A spraying drone's electronics need a cover against rain, spray mix and sun, 120 a year. Measure from the hub axis and the plane of the cover's rim.

The rim stands on a 6 mm wide foam strip along the edge of a twelve-sided plate, 186 mm from axis to flats, with a flat facing each of the six arms. The arms are already in place when the cover is lowered. Each passes out as a 34 mm round collar with its axis 18 mm above the rim, and foam on the collar seals the gap.

Six posts with M3 threads end 80 mm up, at 97.25 mm along and 14.4 mm to the left of each arm. Inside, a plate reaches 169 mm out along each arm at 40 mm height. Antennas 112 mm out reach 73 mm height and must send and receive through the cover.

Radio has to pass, so the cover is plastic, and ASA stands sunlight well. At 120 a year a forming mould is cheaper than an injection tool, so it is formed from 3 mm sheet, then routed and drilled. Forming stretches the sheet to about 1.5 times its area, which leaves a wall of 2 mm on average.

Twelve flats follow the plate below. The half width is 185 mm at the rim, 169 mm at 57 mm height and 107 mm at the flat crown, 82 mm up. The skirt leans nearly 16°, which releases it from the mould and still clears the inner plate by over 2 mm. The crown's underside meets the posts at 80 mm.

Each arm gets a notch 39 mm wide, open at the rim, so that the cover drops over arms already fitted. Its round top is centred on the arm and leaves 2.5 mm round the collar for foam. Edges have a 6 mm radius. Six 3.4 mm holes take the screws.

The model, in FreeCAD:

```python
"""Canopy."""

import math
import FreeCAD as App
import Part
from FreeCAD import Vector

CLEAR = {3: 3.4, 4: 4.5}


def sin(degrees):
    return math.sin(math.radians(degrees))


def cos(degrees):
    return math.cos(math.radians(degrees))


def polar(r, degrees, about=(0, 0)):
    return (about[0] + r * cos(degrees), about[1] + r * sin(degrees))


def mirrored(half):
    return half + [(-x, y) for x, y in reversed(half)]


ARMS = 6
ARM_Z = 555  # arm axes above the floor
PLATE_T, PLATE_GAP = 2, 40
LOWER_Z = ARM_Z - PLATE_GAP / 2 - PLATE_T  # underside of the plate that the rim stands over
RIM_FITTED = 2
PILLAR = (97.25, 14.4)  # the post for a canopy screw: along the arm, and to its left
CANOPY_Z, CANOPY_SIDES, CANOPY_WALL, CANOPY_R = LOWER_Z + PLATE_T + RIM_FITTED, 12, 2, 6
CANOPY_STEPS = [(185, 0), (169, 57), (107, 82)]  # half width over the flats and height: rim, shoulder, crown
CANOPY_NOTCH = 39


def on_arms(*points):
    """The same points on all six arms, seen from above."""
    return [polar(math.hypot(x, y), 60 * k + math.degrees(math.atan2(y, x))) for k in range(ARMS) for x, y in points]


PILLARS = on_arms(PILLAR)


def canopy_body(inset):
    """The faceted cap with its edges rounded; it runs on below the rim."""
    (rim, _), (shoulder, high), (crown, top) = CANOPY_STEPS
    skirt = rim + 30 * (rim - shoulder) / high
    points = [Vector(x, -2 * rim, z) for x, z in mirrored([(skirt, -30), (shoulder, high), (crown, top)])]
    profile = Part.Face(Part.makePolygon(points + points[:1]))
    core = profile.makeOffset2D(-CANOPY_R, join=2)
    prism = core.extrude(Vector(0, 4 * rim, 0))
    body = prism
    for k in range(1, CANOPY_SIDES // 2):
        body = body.common(prism.rotated(Vector(0, 0, 0), Vector(0, 0, 1), 360 * k / CANOPY_SIDES))
    body = body.removeSplitter().Solids[0]
    return Part.Solid(body.makeOffsetShape(CANOPY_R - inset, 1e-4, join=0))


reach = 2 * CANOPY_STEPS[0][0]
height = 2 * CANOPY_STEPS[-1][1]

above_rim = Part.makeBox(2 * reach, 2 * reach, height, Vector(-reach, -reach, 0))
canopy = canopy_body(0).common(above_rim).cut(canopy_body(CANOPY_WALL))

# round-topped notches for the arms, open at the rim
notch_r = CANOPY_NOTCH / 2
notch_z = ARM_Z - CANOPY_Z
left, right = Vector(-reach, -notch_r, notch_z), Vector(-reach, notch_r, notch_z)
low_left, low_right = Vector(-reach, -notch_r, notch_z - CANOPY_NOTCH), Vector(-reach, notch_r, notch_z - CANOPY_NOTCH)
outline = Part.Wire([
    Part.Arc(left, Vector(-reach, 0, notch_z + notch_r), right).toShape(),
    Part.LineSegment(right, low_right).toShape(),
    Part.LineSegment(low_right, low_left).toShape(),
    Part.LineSegment(low_left, left).toShape(),
])
notch = Part.Face(outline).extrude(Vector(2 * reach, 0, 0))
for k in range(ARMS // 2):
    canopy = canopy.cut(notch.rotated(Vector(0, 0, 0), Vector(0, 0, 1), 60 * k))

for x, y in PILLARS:
    canopy = canopy.cut(Part.makeCylinder(CLEAR[3] / 2, height, Vector(x, y, 0)))

result = canopy
Part.show(result)
```
